- Upper shell of a child's toy remote control, guiding five thumb keys.
- Origin under the centre key on the handset's underside; y toward the head, z up, mm.
- Back shell meets it at z 14. Half outline x/y: 0/29.3, 24.5/29.3, 41/5, 40/−5, 31.2/−30, 30/−34.5, 27.3/−35.5, 26.5/−39.5, 31.3/−45, 23/−72, 16.5/−75.5, 14/−72, 0/−72.
- 2.3 tapping screws from below at ±31/6.5 and ±23/−47; sockets for 4.8 bosses, 1.2 deep.
- Keys: round, 18; four arcs, radii 12.3 to 20.6, 3.2 apart on the diagonals. Hidden flanges, 0.9 wide, stop at z 26.
- Silicone mat: 46 diameter, 1 thick, on a board at z 21.7; its edge must be held.
- Board screw heads at ±23/−16 and ±21/20 reach z 23.6. Lamp: 3 mm, at 0/25.
- Thumb presses, drops indoors. 100,000 yearly.

Thumbs need a smooth, tough shell, so this is ABS with a wall of about 1.8 mm, moulded with a straight pull. Between the terrace and the grips a raised shield reaches z 27. Over an inside at 23.6 a band some 12 mm wide would be 3.4 mm thick and show sink marks, and the panel between the grips, at z 26.2, would be 2.6 mm thick. So the shield is cored from behind to z 25.2 and the panel to z 24.4, which leaves 1.8 mm over both, and each core stays 1.8 mm inside the raised edge. The rails along the sides, 4 to 5 mm wide, are too narrow for such a core. Standing 1.1 mm above the slope they would make 2.9 mm, so they stand 0.4 mm above it, with their grooves cut to the slope itself, which leaves 2.2 mm at most. Under the terrace's outer corners, where the screw bosses at ±31/6.5 root, the shell stays 2.6 to 4.2 mm thick, and sink marks may show.

The face lies at z 25.4, and a terrace round the keys rises to 27.8. That leaves 1.8 mm over the key flanges, so the shell itself stops the keys from coming out. The openings have 0.25 mm of play round each key. The sides slope away toward the grips, where three notches on each side give hold.

Inside, a ring reaches down to the mat's edge and ends 0.1 mm below its upper face. Closing the shell therefore clamps the mat with no fastener of its own.

Four 4.8 mm bosses project 1.2 mm past the seam into the back's sockets. They line up the halves before the screws go in. The shield's core passes over the board's screw heads nearer the grips, and a small pocket in its edge gives each of them room sideways; the other two heads lie under the terrace. A 3.2 mm hole shows the lamp.

The model, in build123d:

```python
"""Handset front."""

import math
from functools import cache
from build123d import *

WALL = 1.8
DRAFT = 1.0
PILOT_D = 1.84
BOSS_D = 4.8
PILOT_DEPTH = 8.5
SPIGOT = 1.2
BOARD_T = 1.2
HANDSET = [(0, 29.3), (24.5, 29.3), (41, 5), (40, -5), (31.2, -30), (30, -34.5), (27.3, -35.5), (26.5, -39.5), (31.3, -45), (23, -72), (16.5, -75.5), (14, -72), (0, -72)]
HANDSET_SEAM, HANDSET_FACE, HANDSET_TOP = 14.0, 25.4, 27.8
HANDSET_ENDS = [(90, 0, (0, 40, 0)), (-90, 0, (0, -85, 0))]
HANDSET_SLOPES = [[(-19.4, 54, (32.4, -6, HANDSET_FACE))], [(-21, 70, (23.4, -37.5, HANDSET_FACE)), (-18, 44, (25.6, -47, 24)), (41, 25, (26.5, -39.5, 18))]]
HANDSET_SHIELD = [(0, 28), (23.6, 28), (38.6, 5.6), (32.5, 4.6), (31, -6), [(24, -24), (13, -38)], (0, -41.8)]
HANDSET_TERRACE = [(0, 27.4), (23, 27.4), (37, 6.4), (27.5, 0), [(23.5, -12), (14, -25.5)], (0, -30.5)]
HANDSET_RAIL = [(35, 3.4), (39, 3.4), (38.2, -4.8), (29.6, -29.6), (28.6, -33), (24.5, -33.4), (22, -30), (26.5, -26)]
RAIL_GROOVE = [(35.6, -4), (36.7, -4.4), (28.4, -28.6), (27.8, -31.4), (25.2, -31.7), (24.6, -30.6), (26.8, -30.2), (27.3, -28.2)]
HANDSET_PANEL = [(0, -44), [(12, -41)], (20.6, -33.6), (24, -37.5), (11.5, -70), (0, -70)]
GRIP_NOTCHES, GRIP_SLANT = [(26.8, -50), (24.3, -58), (21.8, -66)], -17
KEY_D = 18.0
KEY_RING = (12.3, 20.6)
KEY_GAP = 3.2
KEY_CORNER = 1.5
KEY_PLAY = 0.25
LAMP_AT, LAMP_PANEL = (0, 25), [(0, 22.4), (6, 22.4), (8.6, 28), (0, 28)]
HANDSET_BOARD_Z = 20.5
HANDSET_BOARD_SCREWS = [(23, -16), (21, 20)]
HANDSET_SCREWS = [(31, 6.5), (23, -47)]
MAT_D = 46.0
MAT_T = 1.0
DOME_H = 3.2
MAT_Z = HANDSET_BOARD_Z + BOARD_T
KEY_Z = MAT_Z + DOME_H


def tan(angle):
    return math.tan(math.radians(angle))


def polar(r, angle, centre=(0, 0)):
    return centre[0] + r * math.cos(math.radians(angle)), centre[1] + r * math.sin(math.radians(angle))


def flip(outline):
    """The mirror image of an outline about x = 0."""
    return [flip(p) if isinstance(p, list) else (-p[0], p[1]) for p in reversed(outline)]


def whole(half):
    """A symmetric outline from its half, which starts and ends on x = 0."""
    full = half + flip(half)[1:-1]
    level = lambda k: not isinstance(full[k], list) and full[k][0] == 0 and not isinstance(full[k - 1], list) and full[k - 1][1] == full[k][1]
    return [p for k, p in enumerate(full) if not level(k)]


def contour(outline, z=0.0, inset=0.0):
    """The closed wire of an outline at height z, moved inward by inset."""
    marked = [(Vector(*q), isinstance(p, list)) for p in outline for q in (p if isinstance(p, list) else [p])]
    count = len(marked)
    chords = [marked[(k + 1) % count][0] - p for k, (p, _) in enumerate(marked)]
    hand = math.copysign(1, sum(p.cross(chord).Z for (p, _), chord in zip(marked, chords)))
    tangent = lambda k: (chords[k - 1] / chords[k - 1].length ** 2 + chords[k] / chords[k].length ** 2).normalized()
    moved = []
    for k, (p, curved) in enumerate(marked):
        sides = []
        for chord, j in ((chords[k - 1].normalized(), k - 1), (chords[k].normalized(), (k + 1) % count)):
            heading = tangent(k) if curved else chord * (2 * tangent(j).dot(chord)) - tangent(j) if marked[j][1] else chord
            sides.append(Vector(0, 0, hand).cross(heading))
        m, n = sides
        moved.append(p + (m + n) * (inset / (1 + m.dot(n))) + Vector(0, 0, z))
    edges, run = [], [moved[0]]
    for p, (_, curved) in zip(moved[1:] + moved[:1], marked[1:] + marked[:1]):
        run.append(p)
        if not curved:
            edges.append(Edge.make_line(*run) if len(run) == 2 else Edge.make_three_point_arc(*run) if len(run) == 3 else Edge.make_spline(run))
            run = [p]
    return Wire(edges)


def pad(outline, levels, at=Plane.XY):
    """An outline lofted through levels (height, inset): draft, chamfers and steps."""
    return Solid.make_loft([at * contour(outline, z, inset) for z, inset in levels], ruled=True)


def prism(outline, z0, z1, draft=DRAFT, at=Plane.XY, inset=0.0):
    """An outline drawn from z0 to z1, narrowing on its way by the draft."""
    if not draft:
        return Solid.extrude(Face(at * contour(outline, z0, inset)), at.z_dir * (z1 - z0))
    return pad(outline, [(z0, inset), (z1, inset + abs(z1 - z0) * tan(draft))], at)


def oblong(x0, x1, y0, y1):
    return [(x0, y0), (x1, y0), (x1, y1), (x0, y1)]


def block(x0, x1, y0, y1, z0, z1, draft=DRAFT, at=Plane.XY):
    return prism(oblong(x0, x1, y0, y1), z0, z1, draft, at)


def turned(profile, centre=(0, 0), at=Plane.XY):
    """A profile (radius, height) revolved about the normal of at, through centre."""
    solid = Solid.revolve(Face(Plane.XZ * contour(profile)), 360, Axis.Z)
    return at.location * Pos(*centre) * solid


def post(centre, d, z0, z1, draft=0.7, at=Plane.XY):
    """A round boss or core pin, d across at z0."""
    return turned([(0, z0), (d / 2, z0), (d / 2 - abs(z1 - z0) * tan(draft), z1), (0, z1)], centre, at)


def pilot(centre, z, way, depth=PILOT_DEPTH, at=Plane.XY):
    """The core hole of a tapping screw, from z up or down."""
    return post(centre, PILOT_D, z, z + way * depth, 0.55, at)


def bounded(planes):
    """The convex solid behind planes (outward normal, distance from the origin)."""
    faces = []
    for n, d in planes:
        flat = Plane(n * d, z_dir=n)
        corners = [flat.origin + flat.x_dir * u + flat.y_dir * v for u, v in oblong(-400, 400, -400, 400)]
        for m, e in planes:
            if m is not n:
                cut = []
                for p, q in zip(corners, corners[1:] + corners[:1]):
                    s, t = m.dot(p) - e, m.dot(q) - e
                    cut += [p] * (s <= 1e-9) + ([p + (q - p) * (s / (s - t))] if min(s, t) < -1e-9 and max(s, t) > 1e-9 else [])
                corners = cut
        corners = [p for p, q in zip(corners, corners[1:] + corners[:1]) if (p - q).length > 1e-6]
        if len(corners) > 2:
            faces.append(Face(Wire.make_polygon(corners)))
    return closed(faces)


def faceted(facets, grow=0.0, twin=False, foot=20.0):
    """The convex body inside its facets, standing on z = foot; twin adds their mirror images."""
    facets = facets + [(180 - az, el, (-p[0], *p[1:])) for az, el, p in facets if twin and abs(az) != 90 and el != 90]
    normals = [Vector(*polar(math.cos(math.radians(el)), az), math.sin(math.radians(el))) for az, el, _ in facets]
    return bounded([(n, n.dot(Vector(f[2])) + grow) for n, f in zip(normals, facets)] + [(Vector(0, 0, -1), -foot)])


def closed(faces):
    return Solid(Shell(faces)).fix()


def other(shape):
    """The mirror image of a shape about x = 0."""
    return shape.mirror(Plane.YZ)


def pair(*shapes):
    return [s for shape in shapes for s in (shape, other(shape))]


KEY_TURNS = (0, 90, 180, 270)


def arc_key_outline():
    """A quarter of the ring less the gaps, with round corners."""
    side = []
    for r, inner in zip((KEY_RING[0] + KEY_CORNER, KEY_RING[1] - KEY_CORNER), (True, False)):
        angle = 45 + math.degrees(math.asin((KEY_GAP / 2 + KEY_CORNER) / r))
        start, end = (angle - 180, -45) if inner else (-45, angle)
        a, b, c = (polar(KEY_CORNER, turn, polar(r, angle)) for turn in (start, (start + end) / 2, end))
        side += [a, [b], c]
    return [*side, [(0, KEY_RING[1])], *flip(side), [(0, KEY_RING[0])]]


def handset_mass(slopes, grow, foot, top):
    head, grips = (faceted([*facets, *HANDSET_ENDS, (0, 90, (0, 0, top))], grow, True, foot) for facets in slopes)
    return head.fuse(grips & block(-50, 50, -90, -30, -5, 40, 0))


@cache
def handset_roof(grow=0.0):
    """The slopes of the handset's face."""
    return handset_mass(HANDSET_SLOPES, grow, 5.0, HANDSET_FACE)


def handset_room(grow):
    """The front half's inside, grown outward by grow."""
    return [prism(whole(HANDSET), HANDSET_SEAM - 1, HANDSET_FACE, inset=WALL - grow) & handset_roof(grow - WALL),
            prism(whole([(0, 26.8), (22.6, 26.8), (33, 8), (26, 0), [(22.5, -12), (13.5, -24.5)], (0, -29)]), HANDSET_SEAM + 4, HANDSET_TOP - WALL + grow, DRAFT, inset=0.3 - grow),
            *pair(post(HANDSET_BOARD_SCREWS[0], 5.6 + 2 * grow, MAT_Z, HANDSET_FACE - 0.8 + grow, DRAFT))]  # room over the screws' heads


half = lambda outline: [*outline[:-2], [*outline[-2], outline[-1], *flip(outline[-2])], *flip(outline[1:-2])][1:]
with BuildPart() as front:
    add(prism(whole(HANDSET), HANDSET_SEAM, HANDSET_TOP) & handset_roof())
    add(pad(half(HANDSET_SHIELD), [(HANDSET_FACE - 5, -0.4), (HANDSET_FACE - 0.5, -0.2), (HANDSET_TOP - 0.8, 0.7)]))
    add(pad(half(HANDSET_TERRACE), [(HANDSET_FACE, 0), (HANDSET_TOP - 0.8, 0.3), (HANDSET_TOP, 0.9)]))
    add(prism(whole(LAMP_PANEL), HANDSET_TOP - 0.4, HANDSET_TOP + 1, -30), mode=Mode.SUBTRACT)
    add(pair(prism(HANDSET_RAIL, HANDSET_SEAM + 3, HANDSET_TOP) & handset_roof(0.4)))  # low, as they are too narrow to core
    add(pair(prism(RAIL_GROOVE, HANDSET_SEAM + 3, HANDSET_TOP, 0) - handset_roof()), mode=Mode.SUBTRACT)
    add(pad(whole(HANDSET_PANEL), [(HANDSET_FACE - 3, -0.2), (HANDSET_FACE - 0.5, 0), (HANDSET_FACE + 0.8, 0.6)]))
    add(pair(*(Pos(*c) * Rot(0, 0, GRIP_SLANT) * block(-4.5, 6, -2.1, 2.1, HANDSET_SEAM + 1, HANDSET_FACE + 1, -DRAFT) - handset_roof(-0.6) for c in GRIP_NOTCHES)), mode=Mode.SUBTRACT)
    add(handset_room(0), mode=Mode.SUBTRACT)
    # Cores behind the shield and the panel, which keep their wall from sinking
    add(prism(half(HANDSET_SHIELD), HANDSET_SEAM + 4, HANDSET_TOP - 0.8 - WALL, inset=WALL), mode=Mode.SUBTRACT)
    add(prism(whole(HANDSET_PANEL), HANDSET_SEAM + 4, HANDSET_FACE + 0.8 - WALL, inset=WALL), mode=Mode.SUBTRACT)
    # Ring that clamps the mat, and screw bosses
    add(post((0, 0), MAT_D + 0.6, HANDSET_TOP - 1, MAT_Z + MAT_T - 0.1) - post((0, 0), MAT_D - 1.8, MAT_Z, HANDSET_TOP) - post(LAMP_AT, 5, MAT_Z, HANDSET_TOP))
    head, grip = (post(c, BOSS_D, HANDSET_SEAM - SPIGOT, HANDSET_TOP - 1.5, -0.6) for c in HANDSET_SCREWS)
    add(pair(head, grip & handset_roof(-WALL / 2)))
    add(pair(*(pilot(c, HANDSET_SEAM - SPIGOT, 1) for c in HANDSET_SCREWS)), mode=Mode.SUBTRACT)
    keys = [Rot(0, 0, a) * prism(arc_key_outline(), HANDSET_TOP - WALL - 0.05, HANDSET_TOP + 1, 0, inset=-KEY_PLAY) for a in KEY_TURNS]
    add([*keys, post((0, 0), KEY_D + 2 * KEY_PLAY, KEY_Z, HANDSET_TOP + 1, 0), post(LAMP_AT, 3.2, MAT_Z, HANDSET_TOP + 1, 0)], mode=Mode.SUBTRACT)

result = front.part
```
